The lid closes a rover's body against dust and damp and carries 23 kg of equipment, 226 N spread over its flat rear part, as well as a camera mast. The body is 350 mm wide and 456 long. Heights count from the ground and lengths from its middle, forward positive: the sides' 3 mm top edges are flat at 263 mm from −155 to +58 and slope to about 200 at both ends. M3 screws enter the end walls at 192 mm high, on the centre line and 152 to each side. The mast's foot is 152 mm wide and 65 long, and stands on four M4 screws, 62 to each side and 18 before and behind the point 11 mm ahead of the middle. An emergency stop button for a 22.3 mm hole must be open to a palm from above. We build ten a year; the lid comes off for every service.

The lid has to follow the sides, seal and carry 226 N. I bend it from one piece of 2 mm 5052: a flat top, two slopes and two end lips. A strip 134 mm long across the 344 mm span would see 226 × 344 / 8 = 9.7 N m, or 109 MPa, without help from the folds. The alloy yields at 190 MPa, but the sag needs testing.

Flanges 16 mm deep overlap the body's sides with 2 mm of room. Each of the three panels has its own pair, mitred with small gaps, so that the slopes can be bent after them.

The lips stand 1.4 mm off the end walls, because four bends in a row scatter; a foam strip fills that gap. Upright slots of 5.5 x 4 mm let the M3 screws find their nuts. The stop button sits on the long front slope, 140 mm down and clear of the mast. The rear slope has no hole, as no lead or fitting needs one there: even 7 mm left open would let dust and damp fall on the 12 V converter below.

The model, in FreeCAD:

```python
"""Lid. Flat top, two slopes and two lips; each of the three panels has a flange on both sides."""

import math
import FreeCAD as App
import Part
from FreeCAD import Vector

TUB_Y = 228
SHEET, SHEET_R = 2, 2
LID_PLAY = 1.4
LID_X, LID_Y, LID_TOP = 179, TUB_Y + LID_PLAY + SHEET, 265
LID_REAR, LID_FRONT, LID_KNEE, LID_LIP = -156, 58, 201, 186
LID_FLANGE, LID_RELIEF, LID_GAP = 16, 1.5, 0.6  # reliefs at the corners
LID_SCREW_X, LID_SCREW_Z, LID_SCREW_SLOT = (-152, 0, 152), 192, (5.5, 4)
STOP_AT = (-30, 140)  # x, and the way down the front slope: open to a palm from above, and below the camera's view
STOP_HOLE = 22.3
MAST_Y = 11
RISER_HOLES = [(x, y) for x in (-62, 62) for y in (-18, 18)]
CLEAR = {2: 2.4, 3: 3.4, 4: 4.5, 5: 5.5, 6: 6.6, 8: 9}
ZENITH = Vector(0, 0, 1)


def seat(at, out, x):
    """The place of a piece whose z axis points along out."""
    return App.Placement(at, App.Rotation(x, out.cross(x), out, "ZXY")).toMatrix()


def on_slope(x, down):
    """On the lid's front slope, down from its upper edge; z points outward, and y to the right."""
    way = Vector(0, LID_Y - LID_FRONT, LID_KNEE - LID_TOP).normalize()
    return seat(Vector(x, LID_FRONT, LID_TOP) + way * down, Vector(1, 0, 0).cross(way), way * -1)


def around(centre, offsets):
    return [(centre[0] + x, centre[1] + y) for x, y in offsets]


def offset_line(points, distance):
    """An open polyline, moved to its right by distance."""
    points = [Vector(x, y, 0) for x, y in points]
    normals = [(b - a).normalize().cross(ZENITH) for a, b in zip(points, points[1:])]
    pairs = zip([normals[0], *normals], [*normals, normals[-1]])
    return [p + (m + n) * (distance / (1 + m.dot(n))) for p, (m, n) in zip(points, pairs)]


def rounded_face(corners, radii):
    """A polygon with a radius at each corner; 0 leaves the corner sharp."""
    arcs, starts, ends = [], [], []
    for k, (p, r) in enumerate(zip(corners, radii)):
        if r == 0:
            arcs.append(None)
            starts.append(p)
            ends.append(p)
            continue
        u = (corners[k - 1] - p).normalize()
        v = (corners[(k + 1) % len(corners)] - p).normalize()
        half = u.getAngle(v) / 2
        start, end = p + u * (r / math.tan(half)), p + v * (r / math.tan(half))
        middle = p + (u + v).normalize() * (r / math.sin(half) - r)
        arcs.append(Part.Arc(start, middle, end).toShape())
        starts.append(start)
        ends.append(end)
    edges = []
    for k, arc in enumerate(arcs):
        if arc:
            edges.append(arc)
        edges.append(Part.LineSegment(ends[k], starts[(k + 1) % len(corners)]).toShape())
    return Part.Face(Part.Wire(edges))


def bent_strip(points, thickness, radius):
    """Section of a sheet that lies to the right of a polyline, with this inside radius at every bend.

    The polyline turns right at every bend.
    """
    left, right = offset_line(points, 0), offset_line(points, thickness)
    bends = len(points) - 2
    radii = [0] + [radius + thickness] * bends + [0, 0] + [radius] * bends + [0]
    return rounded_face(left + right[::-1], radii)


def slot(x, z, length, width):
    """An upright slot through both lips."""
    r, h, y = width / 2, (length - width) / 2, -LID_Y - 1
    a, b = Vector(x + r, y, z + h), Vector(x - r, y, z + h)
    c, d = Vector(x - r, y, z - h), Vector(x + r, y, z - h)
    wire = Part.Wire([
        Part.Arc(a, Vector(x, y, z + h + r), b).toShape(),
        Part.LineSegment(b, c).toShape(),
        Part.Arc(c, Vector(x, y, z - h - r), d).toShape(),
        Part.LineSegment(d, a).toShape(),
    ])
    return Part.Face(wire).extrude(Vector(0, 2 * (LID_Y + 1), 0))


LID_LINE = [(-LID_Y, LID_LIP), (-LID_Y, LID_KNEE), (LID_REAR, LID_TOP), (LID_FRONT, LID_TOP), (LID_Y, LID_KNEE), (LID_Y, LID_LIP)]

line = [Vector(0, y, z) for y, z in LID_LINE]
ways = [(b - a).normalize() for a, b in zip(line, line[1:])]
mitres = [math.tan(u.getAngle(v) / 2) for u, v in zip(ways, ways[1:])]
bend = SHEET + SHEET_R
web = LID_X - bend - LID_RELIEF

sheet = bent_strip(LID_LINE, SHEET, SHEET_R).extrude(Vector(0, 0, 2 * web))
lid = sheet.transformed(seat(Vector(-web, 0, 0), Vector(1, 0, 0), Vector(0, 1, 0)))

flanges = []
for k in (1, 2, 3):
    length = (line[k + 1] - line[k]).Length
    start, stop = bend * mitres[k - 1] + LID_GAP, length - bend * mitres[k] - LID_GAP
    low_start = LID_FLANGE * mitres[k - 1] + LID_GAP if k > 1 else start
    low_stop = length - LID_FLANGE * mitres[k] - LID_GAP if k < 3 else stop
    flange = bent_strip([(LID_X, LID_FLANGE), (LID_X, 0), (web, 0)], SHEET, SHEET_R).extrude(Vector(0, 0, length))
    flange = flange.transformed(seat(line[k], ways[k], Vector(1, 0, 0)))
    # mitred where two flanges meet
    outline = [(start, -1), (stop, -1), (stop, bend), (low_stop, LID_FLANGE), (low_start, LID_FLANGE), (start, bend), (start, -1)]
    side = Part.Face(Part.makePolygon([Vector(x, y, 0) for x, y in outline])).extrude(Vector(0, 0, -LID_X - 1))
    flange = flange.common(side.transformed(seat(line[k], Vector(-1, 0, 0), ways[k])))
    flanges += [flange, flange.mirror(Vector(0, 0, 0), Vector(1, 0, 0))]
lid = lid.fuse(flanges).removeSplitter()

holes = [slot(x, LID_SCREW_Z, *LID_SCREW_SLOT) for x in LID_SCREW_X]
for x, y in around((0, MAST_Y), RISER_HOLES):
    holes.append(Part.makeCylinder(CLEAR[4] / 2, SHEET + 2, Vector(x, y, LID_TOP - SHEET - 1)))
stop_hole = Part.makeCylinder(STOP_HOLE / 2, SHEET + 2, Vector(0, 0, -SHEET - 1))
holes.append(stop_hole.transformed(on_slope(*STOP_AT)))
lid = lid.cut(holes).removeSplitter()

result = lid
Part.show(result)
```
